In an electrophoresis cell, the anode's panel plug passes through the end wall of a clear acrylic buffer trough, and this part has to shut in the plug's live back and let its wire out toward the buffer. Measured from the trough's inner corner at the top edge, the plug's axis lies 7 mm down and 6 mm from the long wall; its 8 mm insulator reaches 17 mm inside, its solder tail 5 mm more, and the wire has a 0.8 mm sleeve. A glass plate is lowered past at 14 mm from the long wall, buffer normally stands 24 mm below the edge but may flood the part after a leak, the circuit carries 600 V, and 300 are needed a year.

The plug's back must stay dry even when flooded, so I make a closed pot that is filled with potting compound. It is milled from acrylic, which cements to both walls.

The block is 30 x 12 x 15 mm. Flush with the trough's edge, its underside is 9 mm above the normal buffer. The 8.1 mm bore takes the insulator and is 25 deep; insulator and tail need 22, which leaves 3 for the wire to turn. A 2 mm hole, 24 mm from the end wall, leads the wire straight down, and the compound goes in through it too.

At 12 mm wide, the block keeps just under 2 mm of wall beside the bore and leaves about 2 mm to the glass. That is little for a plate lowered by hand, so the upper edge on that side has a 3 mm bevel to lead it past.

CAD program (build123d, mm):

```python
"""Terminal block. Shuts in the back of the anode pin, whose wire leaves downward; the bevel leads the glass past.
Origin in the middle of the underside; the -X face lies on the end wall and the -Y face on the long wall."""

from build123d import *

REST_LEAD = 3
JACK_DROP = 7
JACK_HOLE = 8.1
POT_L, POT_W, POT_H, POT_BORE, POT_HOLE, POT_HOLE_X = 30, 12, 15, 25, 2, 24  # the block that it is potted in
ON_FLOOR = (Align.CENTER, Align.CENTER, Align.MIN)

with BuildPart() as p:
    Box(POT_L, POT_W, POT_H, align=ON_FLOOR)
    chamfer(p.edges().group_by(Axis.Z)[-1].sort_by(Axis.Y)[-1], REST_LEAD)
    with BuildSketch(Plane((-POT_L / 2, 0, POT_H - JACK_DROP))):
        Polygon((0, 0), (POT_BORE + 0.3 * JACK_HOLE, 0), (POT_BORE, JACK_HOLE / 2), (0, JACK_HOLE / 2), align=None)
    revolve(axis=Axis((0, 0, POT_H - JACK_DROP), (1, 0, 0)), mode=Mode.SUBTRACT)
    with Locations((POT_HOLE_X - POT_L / 2, 0)):
        Cylinder(POT_HOLE / 2, POT_H - JACK_DROP, align=ON_FLOOR, mode=Mode.SUBTRACT)

result = p.part
```
